- Last gear and output of a finger joint in a robotic hand: 2 N m for 3 s, 0.4 N m continuously, and 2.3 N m for an instant when a bare link hits something hard.
- Datum: z along the joint axis.
- Driven by a 10-tooth pinion, module 0.4, 25 degrees, shift +0.5, 9.6 mm away, face z -1.5 to 2.75.
- Room round the axis: radius 8.15.
- Ball bearing 10 × 15 × 3 at z 2.85 to 5.85. Above it the shaft passes a 7.3 hole in the case, from z 6 to 6.5. Bronze bore, 5.7 across, from z -3.25 to -1.45; its upper face takes thrust.
- Output: the moving cheek's face is at z 7. A hub, 5 across with 15 involute teeth of module 0.3, 25 degrees, shift +0.3, reaches in to z 5. An M2 screw through it ends at z 1.3 and pulls it home.
- At the lower end, an aluminium magnet holder, 4.65 across, fills z -1.95 to 0.3.
- 2,000 a year, greased.

Gear and shaft are one piece, because there is no length for a joint between them. The pinion and centre distance give 2 × 9.6 / 0.4 - 10 = 38 teeth. At a shift of -0.5 their tips reach 15.6 mm, 0.35 inside the room all round.

Stall puts 2 N m / 7.6 mm = 263 N on the teeth, and a knock 2.3 N m / 7.6 mm = 303 N. I turn the part from 16MnCr5, hob the 3.9 mm face, broach the socket, case-harden, and grind the journals.

An 11 mm shoulder bears on the ball bearing's inner ring. At the other end a 6.5 shoulder faces the bronze with 0.1 of end play. The rear journal is 5.67 across and bored 4.7 for the magnet holder, which leaves a wall of 0.49.

The splined socket is made 0.01 tight on the hub, so the joint has no play there. A 4.1 bore runs 0.5 below it as chip room for the broach. The M2 thread goes on down the middle.

CAD program (CadQuery, mm):

```python
"""Output gear shaft."""

import math
import cadquery as cq

PLATE_Z = 2.85
FRAME_TOP = -1.45
BEARING, BEARING_SHOULDER, SHAFT_END = (10, 15, 3), 11, 7  # 6700 on the drive side of the output shaft
REAR_D, REAR_BORE, REAR_Z, REAR_SHOULDER = 5.7, 4.7, -2.95, 6.5  # its hollow rear journal, which runs in the gear frame
HOLDER_TOP = 0.3
STAGES = [(0.3, 9, 23, -74), (0.3, 10, 30, 145), (0.3, 10, 30, 44), (0.3, 10, 39, -24.5), (0.4, 10, 38, -1)]  # 340.9 to 1
SHIFT, BACKLASH, PRESSURE = 0.5, 0.02, 25  # pinions are shifted out and wheels in, and the last two meshes bear 2.5 N m at the joint; each gear is thinned by the backlash
TOPPED = 0.16  # modules taken off the pinions' tips, which leaves them a land of a quarter module or more to harden
WHEEL_Z = [(1.8, 2.7), (0.2, 1.35), (-1.15, 0), (-3.55, -1.5), (-1.25, 2.65)]  # faces of the five wheels, of which this part is the last
JOURNAL_PLAY = 0.03
END_PLAY = 0.1
LEAD_IN = 0.2
SEAT_LEAD_IN = 0.3
CHEEK_Z = 7
HUB_TEETH, HUB_D, HUB_PRESS = (0.3, 15, 0.3), 5, 0.01  # involute spline: module, teeth, shift; it is this much tight on its flanks and across its tips
SOCKET_BORE = 4.1
SOCKET_Z = 4.9
SOCKET_FLOOR = 4.4
HUB_SCREW = 2


def polar(r, degrees):
    return r * math.cos(math.radians(degrees)), r * math.sin(math.radians(degrees))


def level(z):
    return cq.Workplane("XY", origin=(0, 0, z))


def rod(d, z0, z1):
    return level(z0).circle(d / 2).extrude(z1 - z0)


def teeth(z, module, count, shift, outside=None, thinned=BACKLASH):
    """The outline at height z of an involute spur gear with a tooth on +x."""
    pitch, angle, step = module * count / 2, math.radians(PRESSURE), 360 / count
    base, root, tip = pitch * math.cos(angle), pitch + module * (shift - 1.25), (outside or tip_d(module, count, shift)) / 2
    involute = lambda r: math.tan(a := math.acos(min(base / r, 1))) - a
    half = lambda r: math.degrees((module * (math.pi / 2 + 2 * shift * math.tan(angle)) - thinned) / (2 * pitch) + involute(pitch) - involute(r))
    start = max(base, root)
    middle = (start + tip) / 2
    outline = level(z).moveTo(*polar(root, -half(start)))
    for k in range(count):
        turn = k * step
        if k > 0:
            outline = outline.lineTo(*polar(root, turn - half(start)))
        if root < base:
            outline = outline.lineTo(*polar(base, turn - half(base)))
        outline = (
            outline.threePointArc(polar(middle, turn - half(middle)), polar(tip, turn - half(tip)))
            .lineTo(*polar(tip, turn + half(tip)))
            .threePointArc(polar(middle, turn + half(middle)), polar(start, turn + half(start)))
        )
        if root < base:
            outline = outline.lineTo(*polar(root, turn + half(base)))
    return outline.close()


def tip_d(module, count, shift):
    return module * (count + 2 + 2 * shift - 2 * TOPPED * (shift > 0))


def hub_socket():
    """What the broach takes out of output shaft and drive cheek."""
    spline = teeth(SOCKET_Z, *HUB_TEETH, HUB_D + 0.1, HUB_PRESS).extrude(CHEEK_Z - SOCKET_Z)
    return spline.intersect(rod(HUB_D - HUB_PRESS, SOCKET_Z, CHEEK_Z))


OUTPUT_STEPS = [(REAR_D - JOURNAL_PLAY, REAR_Z, FRAME_TOP + END_PLAY), (REAR_SHOULDER, FRAME_TOP + END_PLAY, WHEEL_Z[-1][0]),
                (BEARING_SHOULDER, WHEEL_Z[-1][1], PLATE_Z), (BEARING[0], PLATE_Z, PLATE_Z + BEARING[2]), (SHAFT_END, PLATE_Z + BEARING[2], CHEEK_Z)]

(module, _, count, _), (low, high) = STAGES[-1], WHEEL_Z[-1]
shaft = teeth(low, module, count, -SHIFT).extrude(high - low)
for d, z0, z1 in OUTPUT_STEPS[:-1]:
    shaft = shaft.union(rod(d, z0, z1))
shaft = shaft.faces(">Z").edges().chamfer(SEAT_LEAD_IN)
shaft = shaft.union(rod(*OUTPUT_STEPS[-1]))
shaft = shaft.faces("<Z or >Z").edges().chamfer(LEAD_IN)

shaft = shaft.cut(rod(SOCKET_BORE, SOCKET_FLOOR, CHEEK_Z))
shaft = shaft.faces(">Z").edges(cq.selectors.RadiusNthSelector(0)).chamfer(SEAT_LEAD_IN)
shaft = shaft.cut(hub_socket())
shaft = shaft.cut(rod(HUB_SCREW, REAR_Z, SOCKET_FLOOR))
shaft = shaft.cut(rod(REAR_BORE, REAR_Z, HOLDER_TOP))

result = shaft
```
